The turning core of a small commutator motor carries 24 coils of 18 turns, in 0.69 mm wire, for a commutator with 24 bars. It is pressed on a 12 mm shaft, runs inside a stator of 49 mm bore and 37 mm length, passes on up to 0.5 N m and reaches 25,300 rpm. The coils are wound in place by machine, insulated from the core by 0.18 mm paper and held in by wedges 0.35 mm thick and 7.9 mm wide; we make 200,000 motors a year, each with one.

As the core turns, the field in it keeps reversing, so it is stacked from 74 stamped and interlocked sheets of 0.5 mm electrical steel. At 48 mm diameter it leaves a 0.5 mm air gap, and its 11.99 mm bore grips the shaft by 0.01 mm.

Twelve slots take the 24 coils, which puts 72 wires, or 27 mm² of copper, in each. With paper and wedge in place that fills about half the slot. The slots widen outwards from 4 to 9.1 mm, so the teeth between them stay about 2.9 mm wide and no part of a tooth chokes the flux. Behind them 7 mm of iron remains to the bore.

A 2.4 mm mouth lets the wire in, and the tooth tips on either side hold the wedge. At full speed the copper in one slot pulls 0.242 kg/m x 2,649² x 0.0184 m = 31 N per mm of length, which bends tips about 1 mm thick, so test it at overspeed.

The part in build123d (millimetres):

```python
"""Armature core."""

from build123d import *

STACK = 37
ARMATURE_R = 24
SHAFT_D = 12
TIGHT = 0.01
SLOTS = 12
SLOT_MOUTH = 2.4
SLOT_TOP = 22.6
SLOT_FLOOR = 13
ROTOR_SLOT = [(SLOT_TOP, 4.55, 0.5), (SLOT_FLOOR, 2, 0.7), (SLOT_FLOOR, -2, 0.7), (SLOT_TOP, -4.55, 0.5)]


def rounded_line(corners, close):
    """A line through corners (x, y) or (x, y, radius)."""
    wire = Wire.make_polygon([c[:2] for c in corners], close=close)
    with BuildLine() as line:
        add(wire)
        for x, y, radius in (c for c in corners if len(c) == 3):
            fillet(line.vertices().sort_by_distance((x, y))[0], radius)
    return line.wire()


def outline(corners):
    face = Face(rounded_line(corners, True))
    return face if face.normal_at().Z > 0 else Face(rounded_line(corners[::-1], True))


def armature_section(radius, bore):
    with BuildSketch() as section:
        Circle(radius)
        Circle(bore / 2, mode=Mode.SUBTRACT)
        with PolarLocations(0, SLOTS):
            add(outline(ROTOR_SLOT), mode=Mode.SUBTRACT)
        with PolarLocations(SLOT_TOP, SLOTS):
            Rectangle(6, SLOT_MOUTH, mode=Mode.SUBTRACT)
    return section.sketch


with BuildPart() as core:
    extrude(armature_section(ARMATURE_R, SHAFT_D - TIGHT), amount=STACK)

result = core.part
```
